- Fills the wing between the aircraft's central keel and the first rib of the wing panel, 58 mm further out, and continues the wing's outer surface there.
- Section: chord 229 mm, 9% thick, 1% camber, 1 mm trailing edge. It is constant over the length, and the part serves on either side.
- Datum: leading edge and chord line. A 14 mm carbon spar runs through, 78 mm behind the leading edge and 1.7 above the chord. It takes the wing's bending.
- Servo leads pass 120 and 148 mm behind the leading edge, on the section's mean line; their plugs need 9 mm holes.
- The spar is round, so this part must carry the wing's twist to the keel: about 1.5 N m with full flap.
- Four a year, outdoors.

Twist is the real load here, and a closed shell carries it well. The section encloses about 3,200 mm². With a 1.1 mm wall the shear is 1,500 / (2 × 3,200 × 1.1) = 0.2 MPa, so the wall is set by handling and printing. Printed nylon gives the outer shape and the inside in one piece.

Both ends are closed by 1.5 mm walls, which give the glue a full face on keel and rib. A sleeve of 16.4 mm runs through for the spar. Its bore is 14.1 mm, brought to size on the drill press, with a chamfer at each end to lead the tube in. A 2 mm upright web ties the sleeve to both skins.

The web also divides the inside in two. Powder leaves the rear cell through the 9 mm lead holes. The front cell would stay full, so it has an 8 mm hole of its own, 28 mm behind the leading edge.

CAD program (CadQuery, mm):

```python
"""Root stub. The leading edge is at x = 392, as in the aircraft; z = 0 is the chord line, and y = 0 the middle of the part's length."""

import math
import cadquery as cq

WING_LE = 392
WING_TE = 621
WING_THICK = 0.09
WING_CAMBER = 0.01
TE_T = 1
KEEL_HALF = 16
ROOT_Y = 74
SPAR_X = 470
SPAR_Z = 1.7
SPAR_D = 14
LEAD_HOLES = ((512, 9), (540, 9))  # x, diameter; a servo's plug passes
ALIGN_X = 420
CHORD = WING_TE - WING_LE


def steps(first, last, count, power=1):
    return [first + (last - first) * (k / count) ** power for k in range(count + 1)]


def side_view(y):
    """The workplane at that y in which a sketch has the aircraft's x and z; it extrudes towards -y."""
    return cq.Workplane("XZ", origin=(0, y, 0))


def thickness(u):
    """Half the thickness of a four-digit aerofoil at that share of its chord, with a blunt trailing edge."""
    return 5 * WING_THICK * CHORD * (0.2969 * math.sqrt(u) - 0.126 * u - 0.3516 * u ** 2 + 0.2843 * u ** 3 - 0.1036 * u ** 4) + TE_T / 2 * u ** 2


def mean_line(u):
    return 4 * WING_CAMBER * u * (1 - u) * CHORD


def wing_height(x, side, inset=0):
    """z of the upper (1) or lower (-1) surface, or of the mean line (0), above the chord."""
    u = (x - WING_LE) / CHORD
    return mean_line(u) + side * (thickness(u) - inset)


CHORD_SHARES = steps(0, 1, 14, 2)


def foil(plane):
    """The section in that plane."""
    upper, lower = ([(WING_LE + u * CHORD, mean_line(u) + side * thickness(u)) for u in CHORD_SHARES] for side in (1, -1))
    points = upper[::-1] + lower[1:]
    return plane.spline(points, parameters=list(range(len(points))), scale=False).close()


def foil_core(plane, wall):
    """The room inside a section's wall, blunt at both ends."""
    def room(u):
        rate = (thickness(u + 1e-3) - thickness(u)) / (1e-3 * CHORD)
        return thickness(u) - wall * math.hypot(1, rate)
    inside = [u for u in steps(0, 1, 1000) if room(u) > 0.8]
    shares = steps(inside[0], inside[-1], 12, 1.6)
    upper, lower = ([(WING_LE + u * CHORD, mean_line(u) + side * room(u)) for u in shares] for side in (1, -1))
    knots = list(range(len(shares)))
    return (
        plane.spline(lower, parameters=knots, scale=False)
        .lineTo(*upper[-1])
        .spline(upper[::-1], parameters=knots, scale=False)
        .close()
    )


half = (ROOT_Y - KEEL_HALF) / 2
stub = foil(side_view(half)).extrude(2 * half)
stub = stub.cut(foil_core(side_view(half - 1.5), 1.1).extrude(2 * half - 3))

# The spar's tube, and the web that holds it
tube = side_view(half).center(SPAR_X, SPAR_Z).circle((SPAR_D + 2.4) / 2).extrude(2 * half)
bottom, top = wing_height(SPAR_X, -1, 0.5), wing_height(SPAR_X, 1, 0.5)
web = cq.Workplane("XY").box(2, 2 * half, top - bottom, centered=(True, True, False)).translate((SPAR_X, 0, bottom))
stub = stub.union(tube).union(web)

# The spar's bore, with a chamfer at each mouth
r = (SPAR_D + 0.1) / 2
lead_in = 0.4
bore = (
    cq.Workplane("XY", origin=(SPAR_X, 0, SPAR_Z))
    .polyline([
        (0, -half),
        (r + lead_in, -half),
        (r, -half + lead_in),
        (r, half - lead_in),
        (r + lead_in, half),
        (0, half),
    ])
    .close()
    .revolve(360, (0, 0, 0), (0, 1, 0))
)
stub = stub.cut(bore)

for x, d in (*LEAD_HOLES, (ALIGN_X, 8)):
    stub = stub.cut(side_view(half).center(x, wing_height(x, 0)).circle(d / 2).extrude(2 * half))

result = stub
```
